Where the mains cord leaves a handheld sander, it is bent sharply in every direction all day, and this part protects it there. The cord is round, 6.7 mm thick, and a separate clamp inside takes all pull. It leaves through a 14.5 mm hole in the plastic rear cover; counted outward from the inner face round that hole, the cover's outside is at 3.9 mm, and a rib of the housing stands 3.4 mm inward. The safety standard wants the protection to reach at least five cord diameters beyond the cover. Oil, grease and metal dust get on it, and 4,000 a year are needed.

The sleeve must spread the bend over a length, so it has to be flexible and grow softer toward its free end. I compression mould it in NBR, which stands oil and grease.

It reaches 72 mm from its seat, so about 68 mm shows outside, twice the 34 mm that the standard asks for. The outside tapers from 14.2 to 11.4 mm. The bore fits the cord at 6.7 mm at the outer end and opens to 8.1 mm at the inner one, which helps threading and lets the moulding pin draw out.

A flange 17 mm across and 3.3 mm thick sits behind the cover's wall and keeps the sleeve from being pulled out. It leaves only 0.1 mm to the housing's rib, which so keeps the sleeve from being pushed in; a flange moulded slightly thick is merely squeezed there. The first 6 mm beyond the flange are straight, to fill the hole.

The part in CadQuery (millimetres):

```python
"""Cord sleeve."""

import cadquery as cq

CORD_D = 6.7
SLEEVE_L = 72

bore = CORD_D / 2

result = (
    cq.Workplane("XZ")
    .polyline([(bore + 0.7, -3.3), (8.5, -3.3), (8.5, 0), (7.1, 0), (7.1, 6), (5.7, SLEEVE_L), (bore, SLEEVE_L)])
    .close()
    .revolve(360, (0, 0, 0), (0, 1, 0))
    .faces(">Z")
    .edges(cq.selectors.RadiusNthSelector(-1))
    .fillet(1)
)
```
